Inside a quadcopter's removable wooden body, two cross frames keep the side walls square to the deck. The walls' inner faces are 145 mm apart, each with an upright groove 3.2 mm wide and 2 mm deep, whose straight part runs from 9.5 mm to 59.5 mm below the deck. A strip 10 mm square fills each corner between deck and wall. Equipment and wiring take up the middle 120 mm from 20 mm below the deck downwards, and the floor's fittings begin 65 mm below it. The body comes down over that equipment from above. People lift the 1.1 kg craft by its walls. Both frames are for the same craft.

The frame must pass over the equipment, so it is an arch, open at the bottom. An arch needs strength in both directions at its corners, which solid wood lacks across the grain. I laser-cut it from 3 mm plywood, which slides into the 3.2 mm grooves.

It is 149 mm wide, so each leg enters its wall by 2 mm, and 59 mm high. The top corners are notched by 10 mm in height for the strips, and the bar between them, 125 mm long, is glued to the deck.

The opening is 129 mm wide, which leaves legs of 10 mm and a top bar of 13 mm. Its upper corners have a 15 mm radius. With sharp corners only 3 mm of wood would stand between opening and notch. The radius makes that 7.2 mm.

CAD program (build123d, mm):

```python
"""Former, lying flat. Y runs up from its feet, and the deck's underside is at Y = 59.

DECK_TOP, DECK_Z and FORMER_FOOT are heights above the ground.
"""

from build123d import *

PLANK, STRIP = 5, 10
DECK_TOP = 106
DECK_HALF = 72.5
DECK_Z = DECK_TOP - PLANK
HOUSING = 2  # depth of the grooves in the walls
FORMER_T = 3
FORMER_FOOT = 42
FORMER_LEG = 10
FORMER_BAR = 13
FORMER_R = 15

half, high = DECK_HALF + HOUSING, DECK_Z - FORMER_FOOT
with BuildPart() as former:
    with BuildSketch():
        Rectangle(2 * half, high - STRIP, align=(Align.CENTER, Align.MIN))
        Rectangle(2 * (DECK_HALF - STRIP), high, align=(Align.CENTER, Align.MIN))
        RectangleRounded(2 * (half - FORMER_LEG), 2 * (high - FORMER_BAR), FORMER_R, mode=Mode.SUBTRACT)
    extrude(amount=FORMER_T)

result = former.part
```
